Please design the rear wall of a saw's tilting motor head. The origin is the tilt axis, on the wall's rear face, with the head upright.

- A 30 mm steel stub passes through on the axis and is welded in.
- A friction ring, 56 mm outside, presses on the rear face around it.
- The motor's deck, a box of 3 mm sheet, meets the front face. It reaches from 46 mm on the blade side to 239 mm on the motor side. Its top is 85 mm above the axis, and its side walls are 45 mm deep.
- A stop lug joins the rear face 109 mm to the motor side, 55 to 63 mm up.
- When the head has tilted 45 degrees, motor side up, the wall must land flat on a level screw head, 63 mm to the blade side and 23 mm below the axis.

Weight and the operator's pull bend the wall with 160 N m. Need: 1,000 a year.

One laser-cut plate of S235 can be friction face, deck end and stop at once. Its thickness comes from the 160 N m that passes from the deck into the stub. Spread over a strip 120 mm wide, 8 mm of plate sees 125 MPa. By the same working, a 5 mm plate would see 320 MPa.

The outline follows the neighbours. Around the stub it reaches 35 mm down and to the sides, so the 56 mm friction ring has full support. The top edge and the motor-side corner match the end of the deck's box, which gives a weld all along it.

On the blade side an ear sticks out. Its lower edge is cut at 45 degrees, so that it becomes level when the head is tilted and lands flat on the screw, with at least 10 mm of edge on each side of the screw's centre.

The hole is 30.2 mm, and corners have a 4 mm radius. The plate is powder coated after welding, with the stub and a 60 mm circle of the rear face around it masked. A coat under the friction ring would creep and wear, and the clamp that holds the tilted head would slacken.

The model, in CadQuery:

```python
"""Tilt plate. The motor bracket's rear wall; its ear lands on the mitre stop."""

import math

import cadquery as cq

TILT, MITRE = (-387, 31, 1109), 45  # placed so that the blade dips as deep at 45 degrees as upright
STUB_D = 30
TILT_T = 8
MITRE_STOP = (-63, -23)
BLADE_AT = (-103, -45, 1101)
MOTOR_H = 90
DECK_Y = (-15, 270)
DECK_T = 3
DECK_H = 45
DECK_Z = BLADE_AT[2] + MOTOR_H + DECK_T


def mitred(x, y):
    c, s = math.cos(math.radians(MITRE)), math.sin(math.radians(MITRE))
    return x * c + y * s, y * c - x * s


near, far = (y - TILT[1] for y in DECK_Y)
top, heel = DECK_Z - TILT[2], 35
ear = [mitred(MITRE_STOP[0] + dx, MITRE_STOP[1]) for dx in (25, -12)]
outline = [
    (-heel, -heel),
    *ear,
    (ear[1][0], ear[1][1] + 12),
    (near, top - 15),
    (near, top),
    (far, top),
    (far, top - DECK_H),
    (heel, -heel),
]

result = (
    cq.Workplane("XY")
    .polyline(outline)
    .close()
    .extrude(TILT_T)
    .edges("|Z")
    .fillet(4)
    .faces(">Z")
    .workplane(origin=(0, 0, 0))
    .hole(STUB_D + 0.2)
)
```
